The top of our model catamaran's mast carries a float, a half-litre PET drinks bottle that stops the boat from turning upside down. Design the piece that joins them. Datum: the mast's top, on its axis.

- Mast: carbon tube, 15 outside, 12.2 bore.
- Bottle: it points aft, rising 6° from square to the mast, and its mouth is on the mast's axis at +19. The neck's thread is 27.4 in diameter, a 28.0 bead ends 11.2 from the mouth, and a 33 ring starts at 15.3.
- A 4 mm glass rod runs along the bottle's axis and must be held ahead of the mouth. Its after end, 312 from the mouth, carries the backstay, which runs down to the boom's end.
- The mainsail's upper line, 0.6 mm, comes up from a point 16 aft and 147 below.

Under water the float pushes with about 5 N, 135 from its mouth. Wet, sunny, and as light as you can. We need 40 a year.

Three axes meet here, with a tilted socket, a spigot and an eye. Milling that would take several set-ups and a mould isn't worth it for 40, so it is printed in PA12, which is tough and light. Bare PA12 turns brittle in years of sun, so the cap is painted outside, in white two-part polyurethane over a primer for plastics. Spigot and sockets are masked and stay bare for the glue. The paint adds less than half a gram.

A spigot of 11.9 x 30 plugs the mast with 0.15 of room for glue. The float's moment is 5 x 135 = 0.68 N m, about 4 MPa in the solid spigot. With the boat upside down the backstay pulls the same way on a lever of 312, and each newton of it adds 0.31 N m, or 1.9 MPa. Its tension isn't given; at 10 N the two make 3.8 N m and 23 MPa, about half of what PA12 bears.

The bottle's socket is 28.3 across and 14 deep. It swallows thread and bead, which key into the glue, and stops short of the neck's ring. The 32 mm body leaves 1.85 of wall around it. Ahead of the socket a 4.3 hole, 15 deep, holds the rod, and the nose is rounded by 12.

With a solid nose the cap would weigh about 21 g, some 15 of them in the nose. So the socket's floor has a ring-shaped pocket round the rod's hole, 10 inside, 20 outside and 15 deep. That saves 3.5 g and leaves about 18. The bottle's mouth still has its seat, and the nose's wall is at least 4 thick round the pocket.

A lug 3 thick with a 2.4 hole, 11 aft of the axis and 1 below the mast's top, takes the sail's line almost straight above its sail.

The model, in FreeCAD:

```python
"""Masthead cap. Plugs the mast and holds the crane rod; the bottle's neck is potted into it, over thread and bead."""

import math

import FreeCAD as App
import Part
from FreeCAD import Vector

GLUE = 0.1  # glue line between the mast and the 12 mm tube that is glued into its foot
FOOT_D = 12
FOOT_SEAT = FOOT_D + 2 * GLUE
MAST_D = 15
EYE_THICK = 3
MASTHEAD, CRANE_RISE = 19, 6  # mast top to the float's axis
CAP_D, CAP_NOSE, CAP_ROUND, CAP_TAIL, CAP_SPIGOT, CAP_GAP = 32, 22, 12, 14, 30, 0.15
LUG_AT, LUG_D, LUG_HOLE = (11, -1), 6, 2.4  # for the main halyard, from the mast's top
NECK_BEAD = (28, 9.5, 11.2)
CRANE_D = 4
CRANE_SUNK = 15
CAP_POCKET = (10, 20, 15)  # lightens the nose, round the rod's hole: inside, outside, depth
CRANE = Vector(0, 0, MASTHEAD)  # the float's axis, from the mast's top
CRANE_DIR = Vector(math.cos(math.radians(CRANE_RISE)), 0, math.sin(math.radians(CRANE_RISE)))

cap = Part.makeCylinder(CAP_D / 2, CAP_NOSE + CAP_TAIL, CRANE - CRANE_DIR * CAP_NOSE, CRANE_DIR)
nose_edge = min(cap.Edges, key=lambda e: e.CenterOfMass.x)
cap = cap.makeFillet(CAP_ROUND, [nose_edge])

mast_stop = Part.makeCylinder(MAST_D / 2, MASTHEAD / 2)

spigot = Part.makeCylinder(FOOT_SEAT / 2 - CAP_GAP, CAP_SPIGOT, Vector(0, 0, -CAP_SPIGOT))
foot_edge = min(spigot.Edges, key=lambda e: e.CenterOfMass.z)
spigot = spigot.makeChamfer(1, [foot_edge])

x, z = LUG_AT
y = -EYE_THICK / 2
r = LUG_D / 2
left, right = Vector(x - r, y, z), Vector(x + r, y, z)
top_left, top_right = Vector(x - r, y, z + MASTHEAD / 2), Vector(x + r, y, z + MASTHEAD / 2)
outline = Part.Wire([
    Part.Arc(left, Vector(x, y, z - r), right).toShape(),
    Part.LineSegment(right, top_right).toShape(),
    Part.LineSegment(top_right, top_left).toShape(),
    Part.LineSegment(top_left, left).toShape(),
])
lug = Part.Face(outline).extrude(Vector(0, EYE_THICK, 0))
lug = lug.cut(Part.makeCylinder(LUG_HOLE / 2, EYE_THICK + 2, Vector(x, y - 1, z), Vector(0, 1, 0)))

cap = cap.fuse(mast_stop).fuse(spigot).fuse(lug).removeSplitter()

cap = cap.cut(Part.makeCylinder(NECK_BEAD[0] / 2 + CAP_GAP, CAP_TAIL, CRANE, CRANE_DIR))
pocket_floor = CRANE - CRANE_DIR * CAP_POCKET[2]
pocket = Part.makeCylinder(CAP_POCKET[1] / 2, CAP_POCKET[2], pocket_floor, CRANE_DIR)
post = Part.makeCylinder(CAP_POCKET[0] / 2, CAP_POCKET[2], pocket_floor, CRANE_DIR)  # stays round the rod
cap = cap.cut(pocket.cut(post))
cap = cap.cut(Part.makeCylinder(CRANE_D / 2 + CAP_GAP, CRANE_SUNK, CRANE - CRANE_DIR * CRANE_SUNK, CRANE_DIR))

# Painted outside against the sun; spigot and sockets stay bare for the glue
result = cap.removeSplitter()
Part.show(result)
```
